A laboratory pump has a hollow front column that carries its tube ports. Two of these join the column to the motor plate behind, one left and one right; 120 a year.

- Datum: column's front face, its centreline, top of the base plate.
- Column: 2 mm sheet, 406 mm high. Its side flanges have inner faces 64 mm off centre and reach 24 mm back. Each has M3 clearance holes 17 mm back, at heights 43 and 363 mm.
- Motor plate: front face 168 mm back, with M4 threads 50 mm off centre at heights 18 and 388 mm.
- Moving pump parts come to 66.5 mm off centre at full stroke.
- Up to eight 3.2 mm tubes cross from the pump heads into the column, about 68 mm back, spread from 19 mm height to above the column's top. They shift slightly in use.
- Load: a 50 N push on the ports, shared by both sides. Medium may drip on it.

A push on the ports runs straight back, so a flat sheet on edge carries it in its stiff direction. The part is laser-cut from 2 mm DC01, bent once and powder-coated against drips.

The sheet lies inside the column's flanges and overlaps them by 18 mm. Two 4.2 mm holes take M3 press nuts, and the screws enter from outside. At the back, a 22 mm flange turns inward onto the motor plate, with two clearance holes for M4. The outside thus stays flat, 2.5 mm from the moving parts.

One opening of 36 × 384 mm, with 8 mm corner radii, passes the tubes; only the highest runs over the top edge. Separate holes would have to follow each pump head and would chafe tubes that move. Bands of 11 mm remain above and below. Half the push, 25 N, over their 44 mm² is 0.6 MPa.

All holes are symmetrical about mid-height, so the same piece turned upside down fits the other side.

CAD program (FreeCAD, mm):

```python
"""Column side, as it stands on the right. x runs from the centreline; the column's front face is at y = -14, and the top of the base plate at z = 24."""

import math
import FreeCAD as App
import Part
from FreeCAD import Vector

SHEET = 2  # chassis and covers; the inside bend radius is one thickness
CLEAR = {2.5: 2.9, 3: 3.4, 4: 4.5, 5: 5.5, 6: 6.6}
CLINCH_HOLE = {3: 4.2, 4: 5.4, 6: 8.7}

PUMP_FLOOR = 24
PLATE_Y = 154
COLUMN_X = 66
COLUMN_Y = -14
COLUMN_Z = 430
COLUMN_MID = (PUMP_FLOOR + COLUMN_Z) / 2
SIDE_SCREWS = [(50, COLUMN_MID - 185), (50, COLUMN_MID + 185)]
COLUMN_SCREWS = [(3, COLUMN_MID - 160), (3, COLUMN_MID + 160)]

x = COLUMN_X - SHEET
front = COLUMN_Y + 6
inner, outer = SHEET, 2 * SHEET  # bend radii
bend = Vector(x - outer, PLATE_Y - outer, PUMP_FLOOR)
diagonal = Vector(math.sqrt(0.5), math.sqrt(0.5), 0)

# the folded sheet in plan
a = Vector(x, front, PUMP_FLOOR)
b = bend + Vector(outer, 0, 0)
c = bend + Vector(0, outer, 0)
d = Vector(x - 22, PLATE_Y, PUMP_FLOOR)
e = Vector(x - 22, PLATE_Y - SHEET, PUMP_FLOOR)
f = bend + Vector(0, inner, 0)
g = bend + Vector(inner, 0, 0)
h = Vector(x - SHEET, front, PUMP_FLOOR)
profile = Part.Wire([
    Part.LineSegment(a, b).toShape(),
    Part.Arc(b, bend + diagonal * outer, c).toShape(),
    Part.LineSegment(c, d).toShape(),
    Part.LineSegment(d, e).toShape(),
    Part.LineSegment(e, f).toShape(),
    Part.Arc(f, bend + diagonal * inner, g).toShape(),
    Part.LineSegment(g, h).toShape(),
    Part.LineSegment(h, a).toShape(),
])
side = Part.Face(profile).extrude(Vector(0, 0, COLUMN_Z - PUMP_FLOOR))

cuts = []
for px, pz in SIDE_SCREWS:
    cuts.append(Part.makeCylinder(CLEAR[4] / 2, SHEET, Vector(px, PLATE_Y - SHEET, pz), Vector(0, 1, 0)))
for py, pz in COLUMN_SCREWS:
    cuts.append(Part.makeCylinder(CLINCH_HOLE[3] / 2, SHEET, Vector(x - SHEET, py, pz), Vector(1, 0, 0)))

# passes the heads' tubes
window = Part.makeBox(SHEET, 36, 384, Vector(x - SHEET, 66 - 36 / 2, COLUMN_MID - 384 / 2))
corners = [edge for edge in window.Edges if abs(edge.Length - SHEET) < 1e-6]
cuts.append(window.makeFillet(8, corners))

result = side.cut(cuts).removeSplitter()
Part.show(result)
```
